A servo swings a combat robot's arm through a herringbone gear pair. The pinion is built as two halves of opposite hand; this is the right-handed one, furthest from the servo.

- Mating gear: 16 teeth, normal module 3, 25° pressure angle, 20° helix, profile shift -0.5, centres 40.7 mm. Pinion: 11 teeth, each half 5.5 wide.
- The servo's horn has four M3 threads at 6.5 mm radius. Screws pass through both halves inside steel sleeves, 4.5 outside and 11 long, with their heads on this half.
- The horn's centre screw, 5.7 over its head, should stay within reach.
- Load: both halves together carry 5.2 N m with the servo stalled. Under a blow well above that, the teeth must give way and recover, to save the servo.
- The shop's printers cannot run soft plastics.
- Two a year.

Teeth that yield and spring back call for an elastomer, and ones that still carry 5.2 N m need a hard grade: TPU of 55 Shore D. I expect skipping at about one and a half times stall, which has to be tried.

Printing is out, so the half is turned from rod, hobbed and drilled. A hob needs to run out past the end of the teeth, which a half with a single hand allows.

A profile shift of -0.35 suits the 40.7 centres. The teeth are 39 mm over the tips and 25.5 at the roots. The four holes are 4.4, a light press on the 4.5 sleeves. The screws then tighten on steel instead of squeezing the plastic, and 4 mm of TPU remains between each hole and the tooth roots. A 6 mm bore leaves the horn's centre screw open to a key.

The part in FreeCAD (millimetres):

```python
"""Pinion inner half."""

import math
import FreeCAD as App
import Part
from FreeCAD import Vector

GEAR_W = 11
LEAD_IN = 0.5
MODULE, PRESSURE_ANGLE, HELIX = 3, 25, 20  # in the normal section
GEAR_TEETH, PINION_TEETH = 16, 11
SHIFT = {GEAR_TEETH: -0.5, PINION_TEETH: -0.35}
BACKLASH = 0.05  # off each tooth
HORN_PILOT_D = 6
HORN_SCREW_R = 6.5
PINION_HOLE_D = 4.4


def polar(r, angle):
    return Vector(r * math.cos(math.radians(angle)), r * math.sin(math.radians(angle)), 0)


def gear_radius(teeth, modules=None):
    """The reference circle, or the circle that lies so many modules outside the shifted one."""
    return MODULE * (teeth / 2 / math.cos(math.radians(HELIX)) + (0 if modules is None else SHIFT[teeth] + modules))


HORN_HOLES = [polar(HORN_SCREW_R, 90 * k) for k in range(4)]


def spline(points):
    curve = Part.BSplineCurve()
    curve.interpolate(points)
    return curve


def involute_outline(teeth):
    """Involute teeth with fully rounded roots, one of them on +x."""
    pitch_r, tip_r, root_r = gear_radius(teeth), gear_radius(teeth, 1), gear_radius(teeth, -1.25)
    slope = math.tan(math.radians(PRESSURE_ANGLE))
    base_r = pitch_r * math.cos(math.atan(slope / math.cos(math.radians(HELIX))))
    involute = lambda r: math.tan(math.acos(base_r / r)) - math.acos(base_r / r)
    half = lambda r: math.degrees((math.pi / 2 + 2 * SHIFT[teeth] * slope) / teeth - BACKLASH / (2 * pitch_r) + involute(pitch_r) - involute(r))
    radii = [base_r + (tip_r - base_r) * (k / 5) ** 1.5 for k in range(6)]
    step, foot = 360 / teeth, half(base_r)
    gap = math.radians(step / 2 - foot)
    round_r = root_r * math.cos(gap) / (1 - math.sin(gap))  # where the root's arc leaves the flank
    curves = []
    for at in (step * k for k in range(teeth)):
        curves += [
            Part.LineSegment(polar(round_r, at - foot), polar(base_r, at - foot)),
            spline([polar(r, at - half(r)) for r in radii]),
            Part.Arc(polar(tip_r, at - half(tip_r)), polar(tip_r, at), polar(tip_r, at + half(tip_r))),
            spline([polar(r, at + half(r)) for r in radii[::-1]]),
            Part.LineSegment(polar(base_r, at + foot), polar(round_r, at + foot)),
            Part.Arc(polar(round_r, at + foot), polar(root_r, at + step / 2), polar(round_r, at + step - foot)),
        ]
    return Part.Wire([curve.toShape() for curve in curves])


def helical_teeth(teeth, hand):
    """Half a herringbone, from its face at z = 0 to the apex, which leads (hand 1) or trails (hand -1)."""
    twist = math.degrees(GEAR_W / 2 * math.tan(math.radians(HELIX)) / gear_radius(teeth))
    spine = Part.Wire([Part.makeLine(Vector(0, 0, 0), Vector(0, 0, GEAR_W / 2))])
    helix = Part.makeHelix(360 / twist * GEAR_W / 2, GEAR_W / 2, 1, 0, hand < 0)
    sweep = Part.BRepOffsetAPI.MakePipeShell(spine)
    sweep.setAuxiliarySpine(Part.Wire(helix.Edges), True, 0)
    sweep.add(involute_outline(teeth))
    sweep.build()
    sweep.makeSolid()
    return sweep.shape()


hand = 1

half = helical_teeth(PINION_TEETH, hand)
half = half.cut(Part.makeCylinder(HORN_PILOT_D / 2, GEAR_W / 2))
half = half.cut(Part.makeCone(HORN_PILOT_D / 2 + LEAD_IN, HORN_PILOT_D / 2, LEAD_IN))
for p in HORN_HOLES:
    half = half.cut(Part.makeCylinder(PINION_HOLE_D / 2, GEAR_W / 2, p))

result = half
Part.show(result)
```
